This basket catches what a pool skimmer gathers; it lifts out with the intake wheel inside. Datum: x forward, y from the centreline, z up from the ground.

- Hangs on the chassis at z 120, through an opening x -72.5 to 128.5, y ±155, with notches out to y ±166.5 from x 82 to 118, where the wheel's bearings and gear pass. Fore and aft play 0.5 mm a side, for the wheel's gear.
- Posts on the lid come down to z 122.6.
- Wheel: 54 mm across, 297 long, axis x 100, z 99, on 10 mm journals reaching y ±157.
- Flap: two 3 mm pins at x 118.5, z 45; it reaches aft, swings from level to 38 degrees up, and needs stops. Two legs, 2.4 mm thick at the tip, hang 14 mm below its axis at y ±141 to ±147, and swing aft as it rises.
- Handle: screws at x 54, y ±160, z 133.
- Outlets are covered by woven polypropylene cloth.
- Hull sides begin at y ±162 aft of x 54, and at ±184.5 beside the wheel, where the port one carries the gear's pinion, from y 157 outward.
- Water at z 94 enters from the bow at 0.2 m/s.
- Holds 4 litres and 1 kg of wet leaves. 20,000 a year.

The cloth is polypropylene and should be welded on, so the basket is polypropylene too, moulded with slides for its side openings.

The mouth's sill lies at z 66: 28 mm under the water and 6 mm below the paddles. Inside there are 5.5 litres, less 0.7 for the wheel. The back leans 16 degrees, which helps the catch to fall out and the core to draw.

About 1.7 litres a second come in. They leave through 22 upright slots and a honeycomb floor with 3.5 mm webs, together 500 cm², at roughly 35 mm/s before the cloth's own blockage. Walls are 2 mm and the floor 3.5, as it carries the leaves.

A 2.5 mm flange hangs on the chassis, just under the lid's posts. The side cheeks run uncut to the bow end, where they bear on the opening and keep the gear in place. The journals turn in 10.3 mm holes in bosses. Small ribs inside stop the flap at both ends of its swing.

The model, in CadQuery:

```python
"""Basket."""

import math
import cadquery as cq

WALL, DRAFT, RIB_DRAFT, LEAST_DRAFT = 2.5, 1, 0.6, 0.53
PILOT = 2.3
BOSS = 6.4
SIDES = (1, -1)  # port, starboard
BOW = 208
BEAM = 245
SEAM = 120
BASKET_WALL, BASKET_FLOOR, BASKET_LOW, SILL = 2, 3.5, 15, 66
BASKET_TOP, BASKET_FOOT = (-72, 128, 154), (-42, 124, 150)  # aft, fore, half width
FLANGE_AFT = -80.5
FLANGE_HALF = 165
HANDLE_X = 54
HANDLE_Y = 160
HANDLE_Z = 133
COMB_PITCH = 30
COMB_WEB = 3.5
SLOT_PITCH = 20
SLOT_W = 15
SLOT_H = 76
SLOT_Z = 66
WHEEL_X = 100
WHEEL_Z = 99
JOURNAL = 10
GEAR_Y = 157
FLAP_X = 118.5
FLAP_Z = 45
FLAP_T = 1.6
FLAP_LEG = 14
FLAP_SWING = 38
FLAP_PIN = 3


def sin(angle):
    return math.sin(math.radians(angle))


def cos(angle):
    return math.cos(math.radians(angle))


def tan(angle):
    return math.tan(math.radians(angle))


def relief(depth):
    """The least draft over a depth: threads and seats taper by it, so that their cores come free."""
    return depth * tan(LEAST_DRAFT)


def turned(profile, plane, origin):
    """A round feature from its half section (radius, height), on both sides of the basket."""
    feature = cq.Workplane(plane, origin=origin).polyline(profile).close().revolve(360, (0, 0), (0, 1))
    return feature.mirror("XZ", union=True)


def post(d, start, end, plane, origin):
    """A round boss that is d across at end, and widens by the draft toward start."""
    r = d / 2 + abs(end - start) * tan(DRAFT)
    return turned([(0, start), (r, start), (d / 2, end), (0, end)], plane, origin)


def pin(d, x, z):
    return cq.Workplane("XZ", origin=(x, 0, z)).circle(d / 2).extrude(BEAM, both=True)


def basket_at(z, wall=0):
    """Aft end, fore end and half width of the basket at a height."""
    share = (z - BASKET_LOW) / (SEAM - BASKET_LOW)
    aft, fore, half = (a + (b - a) * share for a, b in zip(BASKET_FOOT, BASKET_TOP))
    return aft + wall / cos(BASKET_RAKE), fore - wall, half - wall


BASKET_RAKE = math.degrees(math.atan2(BASKET_FOOT[0] - BASKET_TOP[0], SEAM - BASKET_LOW))
BASKET_FLARE = math.degrees(math.atan2(BASKET_TOP[2] - BASKET_FOOT[2], SEAM - BASKET_LOW))
REAR_FACE = cq.Plane(
    origin=(basket_at(SLOT_Z, BASKET_WALL)[0], 0, SLOT_Z),
    xDir=(0, 1, 0),
    normal=(cos(BASKET_RAKE), 0, sin(BASKET_RAKE)),
)
SIDE_SLOTS_X, REAR_SLOTS, SIDE_SLOTS = 14, 14, 4
SIDE_FACES = [
    cq.Plane(
        origin=(SIDE_SLOTS_X, s * basket_at(SLOT_Z, BASKET_WALL)[2], SLOT_Z),
        xDir=(s, 0, 0),
        normal=(0, -s * cos(BASKET_FLARE), sin(BASKET_FLARE)),
    )
    for s in SIDES
]
FLOOR_X = (BASKET_FOOT[0] + BASKET_FOOT[1]) / 2
LEG_T = 2.4
LEG_STOP = (
    FLAP_X - FLAP_LEG * sin(FLAP_SWING) - LEG_T / 2 * cos(FLAP_SWING),
    FLAP_Z - FLAP_LEG * cos(FLAP_SWING) + LEG_T / 2 * sin(FLAP_SWING),
)  # where the raised flap's legs meet their ribs


def basket_body(wall=0, top=SEAM):
    sections = []
    for z in (BASKET_LOW + wall * BASKET_FLOOR / BASKET_WALL, top):
        aft, fore, half = basket_at(z, wall)
        section = (
            cq.Sketch()
            .push([((aft + fore) / 2, 0)])
            .rect(fore - aft, 2 * half)
            .reset()
            .vertices("<X")
            .fillet(7 - wall)
            .reset()
            .vertices(">X")
            .fillet(0.8 - wall / 5)
            .reset()
        )
        sections.append(section.moved(cq.Location(cq.Vector(0, 0, z))))
    return cq.Workplane("XY").placeSketch(*sections).loft(ruled=True)


def basket_mouth():
    """It leaves the cheeks whole: their ends stand against the chassis' opening, and keep the gears in mesh."""
    half = basket_at(SEAM + WALL, BASKET_WALL)[2] - 0.6
    top = cq.Plane(origin=((FLAP_X + BOW) / 2, 0, SEAM + WALL), xDir=(1, 0, 0), normal=(0, 0, -1))
    return cq.Workplane(top).rect(BOW - FLAP_X, 2 * half).extrude(SEAM + WALL - SILL, taper=BASKET_FLARE)


def flap_stops(x0, x1, top):
    return (
        cq.Workplane("XY", origin=((x0 + x1) / 2, 0, BASKET_LOW))
        .pushPoints([(0, side * BASKET_FOOT[2]) for side in SIDES])
        .rect(x1 - x0, 14)
        .extrude(top - BASKET_LOW, taper=RIB_DRAFT)
    )


def basket_windows(face, count, way):
    """Upright slots through a wall, drawn along its slide."""
    slots = cq.Workplane(face).workplane(offset=0.5).rarray(SLOT_PITCH, 1, count, 1).slot2D(SLOT_H, SLOT_W, 90)
    slide = cq.Vector(*way) * (BASKET_WALL + 2)
    windows = [cq.Solid.extrudeLinear(slot, [], slide) for slot in slots.vals()]
    return cq.Workplane(obj=cq.Compound.makeCompound(windows))


x = LEG_STOP[0] + (LEG_STOP[1] - BASKET_LOW) * tan(RIB_DRAFT)
room = (
    basket_body(BASKET_WALL, SEAM + WALL)
    .union(basket_mouth())
    # the flap's upper and lower stops
    .cut(flap_stops(x - 2.6, x, LEG_STOP[1] + 3))
    .cut(flap_stops(FLAP_X - 46, FLAP_X - 43.4, FLAP_Z - FLAP_T / 2))
)

flange = (
    cq.Workplane("XY", origin=((FLANGE_AFT + BASKET_TOP[1]) / 2, 0, SEAM))
    .rect(BASKET_TOP[1] - FLANGE_AFT, 2 * FLANGE_HALF)
    .extrude(WALL)
    .edges("|Z")
    .fillet(7)
)
handle_post = (HANDLE_X, HANDLE_Y, HANDLE_Z)
basket = (
    basket_body()
    .union(flange)
    .union(post(JOURNAL + 4.5, basket_at(WHEEL_Z)[2] - 1, GEAR_Y - 0.4, "XY", (WHEEL_X, 0, WHEEL_Z)))
    .union(post(BOSS, SEAM + WALL - HANDLE_Z, 0, "XZ", handle_post))
    .cut(room)
)

# Core pins for thread-forming screws, with a lead-in
depth = 9
pilots = turned(
    [
        (0, 0),
        (PILOT / 2 + 0.35, 0),
        (PILOT / 2 + relief(depth / 2), -0.5),
        (PILOT / 2 - relief(depth / 2), -depth),
        (0, -depth),
    ],
    "XZ",
    handle_post,
)
basket = (
    basket.cut(pilots)
    .cut(pin(JOURNAL + 0.3, WHEEL_X, WHEEL_Z))
    .cut(pin(FLAP_PIN + 0.3, FLAP_X, FLAP_Z))
    .cut(basket_windows(REAR_FACE, REAR_SLOTS, (-1, 0, 0)))
)
for side, face in zip(SIDES, SIDE_FACES):
    basket = basket.cut(basket_windows(face, SIDE_SLOTS, (0, side, 0)))

# honeycomb floor
comb = (
    cq.Workplane("XY", origin=(0, 0, BASKET_LOW))
    .pushPoints(
        [
            (FLOOR_X + i * COMB_PITCH * cos(30), (j - (8 - i % 2) / 2) * COMB_PITCH)
            for i in range(-2, 3)
            for j in range(9 - i % 2)
        ]
    )
    .polygon(6, (COMB_PITCH - COMB_WEB) / cos(30))
    .extrude(BASKET_FLOOR)
)

result = basket.cut(comb)
```
